- White filler in the light band round a mobile robot's top. It closes the band along one side, between two corner lenses.
- Datum: x from the centreline, y from the wheel axle. The body's side is straight here, at x 280.
- The lenses end at y −245 and y 273.
- It lies on a flat metal sheet. A cover is 14.1 mm above, with a strip of 3 mm soft foam under its rim, which should be squeezed by about 30%.
- Round standoffs of 7.1 mm diameter pass through the band at x 257, y −200, 14 and 228.
- It carries no load beyond the foam's pressure. The outer edge is in plain sight.
- 600 a year. The same piece should serve left and right.

The gap and the foam set the height. With 14.1 mm of room, a 12 mm strip leaves 2.1 mm for the 3 mm foam, which is the 30% squeeze wanted. The foam holds the strip down, so it needs no screws of its own.

Three 8 mm holes drop over the standoffs and keep it from sliding. They lie evenly about the strip's middle, so turning it end for end makes the other side's piece.

It is 517.4 mm long and stops 0.3 mm short of each lens. At 30 mm wide it reaches from the body's side past the standoffs, with 3 mm of plastic left inside each hole.

White ABS is coloured right through, so the cut edge needs no paint. The strip is routed from sheet, with a finish pass along the edge that shows. A straight bar like this needs no mould.

The part in CadQuery (millimetres):

```python
"""Side strip."""

import cadquery as cq

WIDTH = 560
BAND_H = 12
BAND_W = 30
BAND_HOLE = 8
FRONT_LENS, REAR_LENS = (145, -245), (160, 273)  # where a lens ends on the end face and on the side
BAND_GAP = 0.3
SIDE_SCREWS = [(257, -200), (257, 14), (257, 228)]

y0, y1 = FRONT_LENS[1] + BAND_GAP, REAR_LENS[1] - BAND_GAP

strip = (
    cq.Workplane("XY")
    .moveTo(WIDTH / 2 - BAND_W / 2, (y0 + y1) / 2)
    .rect(BAND_W, y1 - y0)
    .extrude(BAND_H)
    .cut(cq.Workplane("XY").pushPoints(SIDE_SCREWS).circle(BAND_HOLE / 2).extrude(BAND_H))
)

result = strip
```
